This is the right sole of a 2.5 kg fighting robot, which at times stands on this foot alone, kicks with it and slides it over a board ring.

Datum: the ankle roll axis below the shin; x to the robot's left (inward), y back, z up, in mm.
- Two lugs come down from the ankle. Their feet, 26.6 x 7.5, lie at z -19, centred on y ±24.75, with pilot holes for 2.9 tapping screws at x ±8.
- The sole's underside is at most 28 below the axis, rubber apart.
- Limit: 100 x 150 at most, rubber included.
- Rubber edge trim for bars 6 to 7 thick goes on the inner edge and adds 4.
- Worst load: 24 N on the toe edge alone.
- The robot tips outward more easily than inward, where the other foot stands.
- Nothing may scratch the ring. Two a year.

Weight at the end of a leg costs most, so the sole is a frame of bars 6 mm wide and 7 mm high, with solid ground only under the two lugs. It reaches 60 mm outward, where nothing else stops a fall, and 20 mm inward. Forward it reaches 95 mm, back 31. With the trim that makes 84 x 126 mm.

Diagonals lead from the lugs to the outer corners, and one more rib to the inner toe. At the root of the toes four bars share 24 N x 49 mm = 1,180 N mm, about 7 MPa.

The lugs stand in seats 1 mm deep, which keep them from shifting. Screw heads are sunk 2.8 mm into the sole, clear of the ring, and the outer edge underneath is chamfered.

Printed in PETG on its sole, so that the bars bend along their layers.

The model, in OpenSCAD:

```openscad
// Right foot. It has one rib more than the left, to the inner toe.

$fn = 96;
eps = 0.01;

SOLE = 25; // ankle roll to sole
SERVO_H = 32.5;
HUB_RISE = 4.75;
HUB_FACE = SERVO_H / 2 + HUB_RISE;
PLAY = 0.25; // a side, in printed pockets
TAP_FREE = 3.2;
TAP_SEAT = 6.2;
BAR = 6; // width of the bars
FOOT_H = 7; // height of the bars
FOOT_X = [-20, 60];
FOOT_Y = [-95, 31];
FOOT_SPINE = 26;
FOOT_R = 4; // corners of the rim
FOOT_EDGE = 0.5; // chamfer under the sole
FOOT_BEVEL = 1; // chamfer along the top of every bar
FOOT_LUG_W = 26.6;
FOOT_LUG_T = 7.5;
FOOT_LUG_SINK = 1;
FOOT_SCREW_X = 8;
FOOT_SEAT = 2.8; // screw heads sunk in the sole

FOOT_SCREWS = [for (x = [-FOOT_SCREW_X, FOOT_SCREW_X], s = [1, -1]) [x, s * (HUB_FACE + FOOT_LUG_T / 2)]];

x0 = FOOT_X[0];
x1 = FOOT_X[1];
y0 = FOOT_Y[0];
y1 = FOOT_Y[1];
node = -46;
spine = FOOT_SPINE + BAR / 2;

// Convex regions, bordered by the bars, that each hold one opening.
// The opening beside the spine turns a corner at the node, so it takes two.
OPENINGS = [
    [[x0 + 4, -25], [FOOT_SPINE, -25], [FOOT_SPINE, 15], [x0 + 4, 15]], // between the lugs
    [[FOOT_SPINE, 0], [x1 - 4, y1 - 4], [FOOT_SPINE, y1]], // outer heel
    [[spine, node - 5], [x1 - 4, y0 + 4], [x1 - 4, y1 - 4], [spine, 3]], // beside the spine
    [[FOOT_SPINE, node], [x1 - 4, y0 + 4], [x1 - 4, node]], // beside the spine, below the node
    [[x0 + 4, y0 + 4], [21, node + 3], [21, -25], [x0 + 4, -25]], // inner toe
    [[x0 + 4, y0 + 4], [x1 - 4, y0 + 4], [FOOT_SPINE - 3, node + 3], [21, node + 3]] // between the toes
];

// A bar from a to b.
module strip(a, b, width) {
    d = b - a;
    translate(a)
        rotate(atan2(d[1], d[0]))
            translate([0, -width / 2])
                square([norm(d), width]);
}

// The outline of the foot, drawn in by inset.
module rim(inset = 0) {
    offset(r = FOOT_R - inset)
        translate([x0 + FOOT_R, y0 + FOOT_R])
            square([x1 - x0 - 2 * FOOT_R, y1 - y0 - 2 * FOOT_R]);
}

module bars() {
    strip([FOOT_SPINE, node], [FOOT_SPINE, y1 - 1], BAR);
    strip([FOOT_SPINE - 3, node + 3], [x1 - 4, y0 + 4], BAR);
    strip([FOOT_SPINE, 0], [x1 - 4, y1 - 4], BAR);
    // under the front lug
    polygon([[x0 + 1, -y1], [7, -y1], [21.5, node], [spine, node], [spine, -18], [x0 + 1, -18]]);
    // under the rear lug
    translate([x0 + 2, 12])
        square([spine - x0 - 2, y1 - 2 - 12]);
    // toe rib
    strip([21, node + 3], [x0 + 4, y0 + 4], BAR);
}

// The space left free by the bars in a region.
module opening(region) {
    intersection() {
        polygon(region);
        difference() {
            translate([x0 + BAR, y0 + BAR])
                square([x1 - x0 - 2 * BAR, y1 - y0 - 2 * BAR]);
            bars();
        }
    }
}

// Cuts an opening and bevels its top edges.
module opening_cut(region) {
    translate([0, 0, -eps])
        linear_extrude(FOOT_H + 2 * eps)
            opening(region);
    hull() {
        translate([0, 0, FOOT_H - FOOT_BEVEL])
            linear_extrude(eps)
                opening(region);
        translate([0, 0, FOOT_H])
            linear_extrude(eps)
                offset(delta = FOOT_BEVEL)
                    opening(region);
    }
}

// The full outline, chamfered above and below.
module plate() {
    hull() {
        linear_extrude(FOOT_H)
            rim(FOOT_BEVEL);
        linear_extrude(FOOT_H - FOOT_BEVEL)
            rim(FOOT_EDGE);
        translate([0, 0, FOOT_EDGE])
            linear_extrude(FOOT_H - FOOT_BEVEL - FOOT_EDGE)
                rim();
    }
}

// A left foot with the toe rib, about the ankle roll axis.
module foot() {
    translate([0, 0, -SOLE])
        difference() {
            plate();

            for (region = OPENINGS)
                opening_cut(region);

            // seats of the lugs
            for (s = [1, -1])
                translate([
                    -FOOT_LUG_W / 2 - PLAY,
                    s * (HUB_FACE + FOOT_LUG_T / 2) - FOOT_LUG_T / 2 - PLAY,
                    FOOT_H - FOOT_LUG_SINK
                ])
                    cube([FOOT_LUG_W + 2 * PLAY, FOOT_LUG_T + 2 * PLAY, FOOT_LUG_SINK + eps]);

            for (p = FOOT_SCREWS)
                translate([p[0], p[1], -eps]) {
                    cylinder(d = TAP_FREE, h = FOOT_H + 2 * eps);
                    cylinder(d = TAP_SEAT, h = FOOT_SEAT + eps);
                }
        }
}

mirror([1, 0, 0])
    foot();
```
